The dispensing head of a machine is raised by a lead screw, but must be free to stay behind when the nut goes down. This piece belongs to the head and simply lies on the nut's carrier, a flat top of 48 x 30 centred on the screw; from the screw's axis and that top, the head's flat front face is 16 behind and 36 wide, with M4 threads 10 deep at x ±10.5, 6 up. The 8 mm lead screw passes through without touching, and two shoulder screws with M5 threads hang down at x ±17 to guide the nut's carrier. A stalled motor can lift with 140 N; the place is dry, and sixty are needed a year.

The lift acts on the screw's axis, 16 mm in front of the head, so a solid block fills that space: 48 x 32 x 12. It covers the nut's carrier and is centred on the screw, which clears it through a 10.4 mm hole.

It is held by two long M4 screws from the front, right through the 32 mm. A 40 mm screw then has 8 mm in the head's thread. 140 N x 16 mm, taken over the 6 mm from screw to top edge, puts about 190 N on each.

These long holes pass between the centre hole and the M5 threads. The walls are 3 mm and 1.75 mm, the thinnest places in the block. So they are drilled in a jig, which keeps the drill straight.

The block is milled from 6061 in two set-ups and anodised. Its underside stays a plain face, since the head only rests there.

The model, in CadQuery:

```python
"""Lift block."""

import cadquery as cq

SLIDE_Y = 184
Z_SCREW_Y = 168
NUT_BLOCK = (48, 30, 12)
NUT_BORE = 10.4
LIFT_SCREW_XS = (-10.5, 10.5)
GUIDE_XS = (-17, 17)
CLEAR = {3: 3.4, 4: 4.5, 5: 5.5}

# Screwed to the head's upright; it lies on the nut block, and the lead screw passes free
reach = SLIDE_Y - Z_SCREW_Y
block = (
    cq.Workplane("XY")
    .box(NUT_BLOCK[0], 2 * reach, NUT_BLOCK[2], centered=(True, True, False))
    .edges("|Z")
    .fillet(2)
    .faces(">Z")
    .workplane()
    .hole(NUT_BORE)
    .pushPoints([(x, 0) for x in GUIDE_XS])
    .hole(5)
    .faces(">Y")
    .workplane(centerOption="CenterOfMass")
    .pushPoints([(x, 0) for x in LIFT_SCREW_XS])
    .hole(CLEAR[4])
)

result = block
```
